We need the bracket that carries the syringe holder on a glue dispenser's vertical slide.

Datum: the slide's front face is y = 0 with y forward, and the middle between the two fixing threads is x = 0, z = 0. Those threads are M4, at x = ±40. The slide is open between x = ±35.

The syringe holder is a flat plate with a column of countersunk M4 holes 12 apart. It bears on the bracket's front at y = 6, held by two screws at x = 0, z = -44.5 and -56.5. The user shifts it by whole holes to set the needle's height.

The syringe's axis stands at y = 27. Its air cap is locked by a quarter turn, and its hooks then sweep a circle of 27.5 radius, from z = 10.5 upward. The needle's tip is 122.5 below the datum. Allow for a knock of 50 N on it, fore or aft. Glue and solvent wipes are normal. Quantity: 300 a year.

Two screws across and two below suggest a T, and all of it can lie in one plane. I cut it by laser from 6 mm 6061-T6 plate, tap it, tumble it and anodise it against glue and wipes. Six millimetres puts the holder where the brief wants it and gives the M4 threads good length.

The crossbar is 111 x 23, with 4.5 holes at x = ±40. The stem is 25 wide and ends at z = -64.5, 8 below the lower thread.

A knock bends the stem most at its top. About 101 above the needle's tip the moment is 5,050 N mm, on 25 x 6² / 6 = 150 mm³, which gives 34 MPa. That is far below what 6061-T6 yields at. Radii of 10 lead the stem into the crossbar.

The crossbar's upper edge at z = 11.5 would catch the air cap's hooks. A notch 40 wide and 4 deep takes it down to 7.5, which leaves 3 below them.

CAD program (OpenSCAD, mm):

```openscad
/*
Syringe bar.

The origin is the brief's datum, but here y points up and z forward.
BAR_Z, STEM_Z and HOLDER_HOLE_ZS are heights in the machine; BAR_Z is the brief's z = 0.
*/

$fn = 96;

CLEARANCE_4 = 4.5;
TOOL_HOLE_X = 40;
BAR_Z = 349.5;
BAR = [111, 23, 6];
BAR_R = 4;
STEM_W = 25;
STEM_Z = 285;
STEM_R = 10;
BAR_NOTCH = [40, 4];  // behind the syringe, where the air cap's hooks swing
HOLDER_HOLE_ZS = [305, 293];
HOLDER_HOLE_D = 4;
NOTCH_R = 2;
SIDES = [-1, 1];

module round_outer(r) {
    offset(r = r) offset(delta = -r) children();
}

module round_inner(r) {
    offset(r = -r) offset(delta = r) children();
}

module panel(xs, ys, r) {
    round_outer(r)
        translate([xs[0], ys[0]])
            square([xs[1] - xs[0], ys[1] - ys[0]]);
}

module outline() {
    w = BAR[0];
    h = BAR[1];
    foot = STEM_Z - BAR_Z;

    round_outer(BAR_R)
        round_inner(STEM_R)
            polygon([
                [STEM_W / 2, foot],
                [STEM_W / 2, -h / 2],
                [w / 2, -h / 2],
                [w / 2, h / 2],
                [-w / 2, h / 2],
                [-w / 2, -h / 2],
                [-STEM_W / 2, -h / 2],
                [-STEM_W / 2, foot]
            ]);
}

module syringe_bar() {
    h = BAR[1];

    linear_extrude(height = BAR[2])
        difference() {
            outline();

            panel([-BAR_NOTCH[0] / 2, BAR_NOTCH[0] / 2], [h / 2 - BAR_NOTCH[1], h], NOTCH_R);

            for (side = SIDES)
                translate([side * TOOL_HOLE_X, 0])
                    circle(d = CLEARANCE_4);

            for (z = HOLDER_HOLE_ZS)
                translate([0, z - BAR_Z])
                    circle(d = HOLDER_HOLE_D);
        }
}

syringe_bar();
```
